One of two feet by which a motor-driven slide stands on a flat bridge plate; this one is at the slide's rear end. 200 a year.

- Datum: the bridge's face, the slide housing's end face and the slide's centreline.
- The housing is 35 mm wide and starts 6.5 mm above the bridge. Four M2 threads in its end stand 10 and 17 mm above the bridge, 15.25 mm to each side.
- A lid covers the end from 20.5 mm up.
- Two M3 threads in the bridge lie 7.5 mm beyond the end face, 6 mm to one side of the centreline and 6.5 mm to the other.
- The slide pushes with up to 100 N along its travel.
- The slide is lined up with another rail before the M3 screws are tightened.

An angle does this: a plate on the housing's end and a lug on the bridge. I mill it from solid 6061, because a bent sheet would have a radius just where the lug must sit flat, and the two outer faces, square to each other, locate the slide.

The plate is 3 mm thick, the full 35 mm wide, and stops 0.1 mm below the lid. If this foot took the whole 100 N, the bending at the lower M2 screws, 10 mm up, would be 1 N m. Less the two holes, that gives 22 MPa, so 3 mm is ample.

The lug is 4 mm thick and reaches 8 mm out, just enough for the M3 heads. Its 3.4 mm holes give the screws 0.2 mm of freedom all round for lining up.

CAD program (build123d, mm):

```python
"""Rear foot."""

import functools
from build123d import *

def grid(xs, ys):
    return [(x, y) for x in xs for y in ys]


CLEARANCE = {2: 2.4, 3: 3.4, 4: 4.5, 5: 5.5, 6: 6.6}
BRIDGE_T = 5
SLIDE_W = 35
LID_T = 3
STRIP_W = 14
STRIP_SCREWS = grid((3.5, 10.5), (-15.25, 15.25))
AVC_AT = (80, 71, 11.5)
FOOT_T = 4
FOOT_L = 8
FOOT_SCREWS = (-6, 6.5)


def front(z):
    return Plane.XY.offset(z)


def bores(plane, points, diameter, depth):
    with Locations(plane), Locations(*points):
        Cylinder(diameter / 2, depth, align=(Align.CENTER, Align.CENTER, Align.MAX), mode=Mode.SUBTRACT)


def box(xs, ys, zs, mode=Mode.ADD):
    with Locations((sum(xs) / 2, sum(ys) / 2, sum(zs) / 2)):
        Box(abs(xs[1] - xs[0]), abs(ys[1] - ys[0]), abs(zs[1] - zs[0]), mode=mode)


def outline(*corners, mode=Mode.ADD):
    """A polygon of corners (x, y) or (x, y, radius), counter-clockwise."""
    face = Face(Wire.make_polygon([corner[:2] for corner in corners]))
    for x, y, radius in (corner for corner in corners if len(corner) == 3):
        face = face.fillet_2d(radius, [face.vertices().sort_by_distance((x, y, 0))[0]])
    add(face, mode=mode)


BRIDGE_FACE = BRIDGE_T - AVC_AT[2]


def foot_outline(z_root, way):
    """The lug by which the slide stands on the bridge."""
    left, right, toe = FOOT_SCREWS[0] - 4, FOOT_SCREWS[1] + 4, z_root + way * FOOT_L
    with BuildSketch(Plane.YZ.offset(BRIDGE_FACE)) as lug:
        outline(*[(left, z_root), (right, z_root), (right, toe, 3), (left, toe, 3)][::way])
    return lug.sketch


@functools.cache
def make_rear_foot():
    """x points up from the housing's underside, 6.5 above the bridge's face; y runs from the slide's centreline toward the M3 thread at 6.5;
    z points outward from the housing's end face."""
    with BuildPart() as foot:
        box((BRIDGE_FACE, STRIP_W - 0.1), (-SLIDE_W / 2, SLIDE_W / 2), (0, LID_T))
        extrude(foot_outline(LID_T, 1), amount=FOOT_T, dir=(1, 0, 0))
        bores(front(LID_T), STRIP_SCREWS, CLEARANCE[2] - 0.2, LID_T)
        bores(Plane.YZ.offset(BRIDGE_FACE + FOOT_T), [(y, LID_T + 4.5) for y in FOOT_SCREWS], CLEARANCE[3], FOOT_T)
    return foot.part


result = make_rear_foot()
```
